- This sheet, stacked 45 mm high, carries a servo rotor's magnets and closes their flux.
- Datum: the shaft axis. The shaft's seat is ground to 17.04 mm and drives the stack.
- Ten magnets, flat underneath, 7.5 mm wide and 3.1 mm thick in the middle, are glued round it. Their crowns must lie on a 30.8 mm circle and run true, since the air gap is only 0.45 mm.
- Gap flux density at the magnets: about 1 T.
- Torque 3.81 N m at peak; up to 5000 rpm.
- 2.7 million sheets a year.

Flat magnets want flat seats, so the sheet is a ten-sided figure, 30.8 - 2 × 3.1 = 24.6 mm across flats. Each flat is 8 mm wide before its corners are rounded, enough for the magnet and a small gap to the next.

Behind the flats, 3.8 mm of iron remains to the bore. Half of a magnet's flux, 3.75 mm wide at 1 T, turns each way through it, so the iron runs near 1 T and needs no more depth.

I use 0.5 mm M400-50A. Bore and outline are cut in one stroke of a compound die, which keeps the flats true to the shaft. The 17 mm bore is 0.04 mm under the seat. Peak torque asks for 3.81 / 0.0085 = 448 N at the bore, or 5 N for each sheet, so a key slot isn't needed.

The part in CadQuery (millimetres):

```python
"""Rotor lamination."""

import math
import cadquery as cq

SHEET = 0.5
CORE_SEAT_D = 17
POLES = 10
ROTOR_FLATS = 24.6


def turned(point, degrees):
    c, s = math.cos(math.radians(degrees)), math.sin(math.radians(degrees))
    return (point[0] * c - point[1] * s, point[0] * s + point[1] * c)


def ring_of(point, count, first=0):
    return [turned(point, first + 360 * k / count) for k in range(count)]


def rotor_corners():
    return ring_of((ROTOR_FLATS / 2 / math.cos(math.pi / POLES), 0), POLES, 180 / POLES)


lamination = (
    cq.Workplane("XY")
    .polyline(rotor_corners())
    .close()
    .extrude(SHEET)
    .edges("|Z")
    .fillet(0.5)
    .faces(">Z")
    .workplane(origin=(0, 0, SHEET))
    .hole(CORE_SEAT_D)
)

result = lamination
```
